The belt drive of a tensile tester lies under its table, inside a sheet-metal console that is open at the back. A cover closes that opening and comes off when the belts are tensioned.

Heights are above the floor, widths from the centreline.

- M4 threads at 0 and ±270 mm, in two rows: 470 mm up in the cabinet's frame and 650 mm up in the console's rear lip. Both faces lie in one plane.
- The console's side walls have their outer faces at ±374 mm and end in that same plane.
- The console's top edge starts to curve away 662 mm up.
- The cabinet's rear panel lies in the same plane and ends 458 mm up.
- A steel plate inside comes within 9 mm of the cover's plane.
- Hands must not reach the belts while the cover is on. Whoever takes it off holds it by its edges.
- 150 a year are needed.

All the faces that the cover touches lie in one plane, so a flat sheet closes the opening without folds. That also keeps it clear of the steel plate 9 mm inside. I use 1.21 mm DC01, laser cut and powder coated.

The sheet is 748 mm wide, flush with the outside of the console's walls, so it covers their rear edges. It runs from 460 to 661 mm up. That leaves a 2 mm gap over the rear panel, so either sheet comes off without the other. At the top it stops 1 mm below the console's bend; 2 mm higher, its edge would stand off the curve.

Six 4.5 mm holes meet the threads, and the screws come out from behind the machine. There are no other openings, because belts run inside. The sheet's outline is broken by 0.3 mm on both faces before it is coated, and the corners have a 3 mm radius. The sheet is handled by its edges: with only the outer face broken, fingers would close round a sharp laser-cut edge on the inner one when the cover comes off.

The model, in OpenSCAD:

```openscad
// Rear cover.

$fn = 96;

PANEL = 1.21;
EDGE_BREAK = 0.3;  // on sheets too large to tumble, where a hand meets them
CLEAR_M4 = 4.5;
CAB_REAR = 270;
COVER_LOW = 470;
COVER_HIGH = 650;
CONSOLE_X = 374;
CORNER_R = 3;
SCREW_ROW = [-270, 0, 270];
eps = 0.01;

// Lays a sheet drawn in x, y against the cab's rear, its z = 0 face aft.
module on_cab_rear() {
    translate([0, CAB_REAR + PANEL, 0]) rotate([90, 0, 0]) children();
}

// A rounded corner of the sheet, with the edges of both faces broken.
module corner() {
    cylinder(r1 = CORNER_R - EDGE_BREAK, r2 = CORNER_R, h = EDGE_BREAK);
    translate([0, 0, EDGE_BREAK]) cylinder(r = CORNER_R, h = PANEL - 2 * EDGE_BREAK);
    translate([0, 0, PANEL - EDGE_BREAK]) cylinder(r1 = CORNER_R, r2 = CORNER_R - EDGE_BREAK, h = EDGE_BREAK);
}

module rear_sheet(x, z0, z1) {
    hull()
        for (u = [-x + CORNER_R, x - CORNER_R], v = [z0 + CORNER_R, z1 - CORNER_R])
            translate([u, v, 0]) corner();
}

module cover_holes() {
    for (z = [COVER_LOW, COVER_HIGH], x = SCREW_ROW)
        translate([x, z, -eps]) cylinder(d = CLEAR_M4, h = PANEL + 2 * eps);
}

on_cab_rear()
    difference() {
        rear_sheet(CONSOLE_X, COVER_LOW - 10, COVER_HIGH + 11);
        cover_holes();
    }
```
